Where a boat's turning sail shaft leaves the deck, a fixed collar must cap the bearing sleeve and keep out the sea. Heights are from the collar's base. The sleeve, 150 mm outside over its top 18 mm and 152 below that, comes up to 94 mm and has eight M6 threads in its end on a 138 circle. Its upper bearing cup, 125 mm outside, pushes up against the collar at that height. Two lip seals, 80 x 100 x 10, run on the shaft above. A stainless flange ring 16 mm thick with a bore of 170.3 mm, and four gussets up to 56 mm high, are welded round the collar. The sail's hub turns at 125.5 mm. The sail pulls sideways with 1.3 kN, 1.8 m up. The bearing needs greasing from outside. 24 a year, in salt spray.

Welding pulls a ring out of round, and this one has to hold a bearing sleeve true. So the bore is relieved to 153 mm behind the welds, and the sleeve is guided only by a 12 mm land of 150.06 mm above them.

It is turned from solid 316 bar to 170 mm across and 123 high, which leaves 2.5 mm under the turning hub. Stock hollow bar of this size is too wide inside for the 84 mm ledge under the seals. At the relief 1.3 kN × 1.8 m = 2.34 kN·m gives only about 14 MPa.

A shoulder at 94 mm, open to 112, backs the bearing cup. The two seals sit one above the other in a 100 mm seat that opens upward, so they can be changed from above. Eight screws go down from the top in 12 mm counterbores, each with a flat floor for a sealing washer. A threaded port in the side leads by a 3 mm way to the space over the bearing, for grease.

The part in CadQuery (millimetres):

```python
"""Deck foot. The bearing sleeve's upper cap. Its bore is relieved behind the welds; grease from the nipple passes the upper bearing and falls on the lower."""

import cadquery as cq

CLEAR = {3: 3.4, 4: 4.5, 5: 5.5, 6: 6.6, 8: 9, 10: 11, 12: 13.5, 16: 17.5}  # clearance holes, ISO 273
PITCH = {3: 0.5, 4: 0.7, 5: 0.8, 6: 1, 8: 1.25, 10: 1.5, 12: 1.75, 16: 2, 20: 2.5}
FOOT_D = 170
FOOT_H = 123
NIPPLE_Z, NIPPLE_TURN, NIPPLE_TAP, GREASE_WAY_D = 98, 225, 8, 3
FOOT_CUP_SEAT = 94
FOOT_LAND = 12
MAST_SEAL_D = 100
MAST_SEAL_W = 10
MAST_BEARING = (80, 125, 29, 29, 22)  # 32016: bore, outside, width, cone, cup
SLEEVE_D = 150
SLEEVE_STOCK_D = 152
SLEEVE_PLAY = 0.06
SLEEVE_PCD = 138
SLEEVE_SCREWS = 8
CUP_SHOULDER_D = 112
FOOT_SPOT_D = 12
FOOT_SPOT = 8


def radial(z, angle, radius):
    """A place on a round piece's side, with its z pointing outward."""
    return cq.Location((0, 0, z), (0, 0, 1), angle) * cq.Location((radius, 0, 0), (0, 1, 0), 90)


def turned(points):
    """A round piece, from the (diameter, height) corners of its half section."""
    return cq.Workplane("XZ").polyline([(d / 2, z) for d, z in points]).close().revolve(360, (0, 0, 0), (0, 1, 0))


def tapped_hole(size, thread, drilled):
    """A blind tapped hole from z = 0 down, with the drill's point."""
    core = round(size - PITCH[size], 1)
    return turned([(0, 0), (size, 0), (size, -thread), (core, -thread), (core, -drilled), (0, -drilled - 0.3 * core)])


FOOT_SEAL_Z, FOOT_RELIEF_D, SEAL_BACK_D = FOOT_H - 2 * MAST_SEAL_W, SLEEVE_STOCK_D + 1, MAST_BEARING[0] + 4
FOOT_OUTSIDE = [(FOOT_D - 2, 0), (FOOT_D, 1), (FOOT_D, FOOT_H - 2), (FOOT_D - 4, FOOT_H)]
FOOT_INSIDE = [(FOOT_RELIEF_D + 2, 0), (FOOT_RELIEF_D, 1), (FOOT_RELIEF_D, FOOT_CUP_SEAT - FOOT_LAND - 2), (SLEEVE_D + SLEEVE_PLAY, FOOT_CUP_SEAT - FOOT_LAND), (SLEEVE_D + SLEEVE_PLAY, FOOT_CUP_SEAT),
               (CUP_SHOULDER_D, FOOT_CUP_SEAT), (CUP_SHOULDER_D, FOOT_SEAL_Z - 3), (SEAL_BACK_D, FOOT_SEAL_Z - 3), (SEAL_BACK_D, FOOT_SEAL_Z), (MAST_SEAL_D, FOOT_SEAL_Z), (MAST_SEAL_D, FOOT_H - 1), (MAST_SEAL_D + 0.8, FOOT_H)]
NIPPLE, GREASE_WAY_L = radial(NIPPLE_Z, NIPPLE_TURN, FOOT_D / 2), (FOOT_D - CUP_SHOULDER_D) / 2 + 2

port = tapped_hole(6, NIPPLE_TAP, NIPPLE_TAP + 3).val().moved(NIPPLE)
grease_way = cq.Workplane(cq.Plane(NIPPLE)).circle(GREASE_WAY_D / 2).extrude(-GREASE_WAY_L)

foot = (
    turned(FOOT_OUTSIDE + FOOT_INSIDE[::-1])
    .copyWorkplane(cq.Workplane("XY", origin=(0, 0, FOOT_H)))
    .polarArray(SLEEVE_PCD / 2, 180 / SLEEVE_SCREWS, 360, SLEEVE_SCREWS)
    .cboreHole(CLEAR[6], FOOT_SPOT_D, FOOT_SPOT, FOOT_H - FOOT_CUP_SEAT)
    .cut(cq.Workplane(obj=port))
    .cut(grease_way)
)

result = foot
```
